We need the black spots for the back of a ladybird-shaped pool cleaner. Each covers a window in the red dome and must stay on for good, without tools or glue on the line.

The seat is a flat, 34 mm across, cut on a dome of 130 to 140 mm radius. The wall there is 2.4 mm thick. In its middle is a rectangular window, 10 x 9 mm, with square edges. Behind the wall there is at least 10 mm of free room. The spot should fill the flat, and stand no more than 6 mm above it.

It sits in full sun and chlorinated water, and children will pick at its edge. There are six on a cleaner, so 300,000 a year.

Full sun points to ASA. At this volume the spot is moulded in one piece with its own fastening.

The cap is 34 mm across, to fill the flat, and 5 mm high, with a 1.8 mm wall and a rounded edge that gives fingernails little hold. It is hollow, which saves material and gives the legs length to bend.

Two legs, 8.8 mm wide, hang from inside the cap. They are about 1.5 mm thick there, and 1 mm in the window. Their outer faces are 9.9 mm apart, for the 10 mm window. Each barb reaches 0.35 mm past the window's edge and catches 0.15 mm behind the wall, so a thick wall still lets it snap. Over about 5.7 mm of free leg, taken as 1.5 mm thick throughout, the strain is 1.5 × 1.5 × 0.35 / 5.7² = 2.4%, brief and only once. The barbs slope at the tip to lead in and are square behind, so the spot isn't meant to come off. Two thin slides form the necks above the barbs.

The legs also centre the spot. Across the window's 9 mm they leave about 0.15 mm a side. Legs 7 mm wide would let the spot shift about 1 mm each way, sit off centre and leave a sliver of the flat bare. The slides are as wide as the legs.

CAD program (CadQuery, mm):

```python
"""Spot."""

import math

import cadquery as cq

DRAFT = 0.7
THIN_WALL = 2.4
CATCH_PLAY = 0.15
SPOT_D = 34
SPOT_HEIGHT = 5
SPOT_WALL = 1.8
SPOT_WINDOW, SPOT_LEG, SPOT_LEG_WIDTH, SPOT_BARB = (10, 9), 1.0, 8.8, 0.35


def domed(radius, height):
    """A round cap whose top is a shallow dome, 1 high at its rim."""
    rim = radius - 0.2
    dome_r = (rim**2 + 1) / 2
    middle = (rim / 2, height - dome_r + math.sqrt(dome_r**2 - (rim / 2) ** 2))
    return (
        cq.Workplane("XZ")
        .lineTo(radius, 0)
        .lineTo(rim, height - 1)
        .threePointArc(middle, (0, height))
        .close()
        .revolve(360, (0, 0), (0, 1))
    )


r, leg_x = SPOT_D / 2, SPOT_WINDOW[0] / 2 - 0.05
catch = -THIN_WALL - CATCH_PLAY

spot = domed(r, SPOT_HEIGHT).cut(domed(r - SPOT_WALL, SPOT_HEIGHT - SPOT_WALL))
spot = (
    spot.edges("%CIRCLE")
    .filter(lambda e: abs(e.Center().z - (SPOT_HEIGHT - 1)) < 0.05)
    .fillet(2.4)
)

# two snap legs, which also centre the spot in its window
x0, x1 = leg_x - SPOT_LEG - 0.1, leg_x + SPOT_BARB + 0.13
neck = (
    cq.Workplane("XZ")
    .polyline([(leg_x, 0), (8, 0), (8, catch), (leg_x, catch)])
    .close()
    .extrude(SPOT_LEG_WIDTH, both=True)
)
lead_in = (
    cq.Workplane("XZ")
    .polyline([(leg_x + 0.6, catch - 0.2), (8, catch - 3), (leg_x - 0.6, catch - 3)])
    .close()
    .extrude(SPOT_LEG_WIDTH, both=True)
)
leg = (
    cq.Workplane(cq.Plane(origin=(0, 0, SPOT_HEIGHT - 1), xDir=(1, 0, 0), normal=(0, 0, -1)))
    .center((x0 + x1) / 2, 0)
    .rect(x1 - x0, SPOT_LEG_WIDTH)
    .extrude(SPOT_HEIGHT - 1 - (catch - 2), taper=DRAFT)
    .cut(neck)
    .cut(lead_in)
)

result = spot.union(leg).union(leg.rotate((0, 0, 0), (0, 0, 1), 180))
```
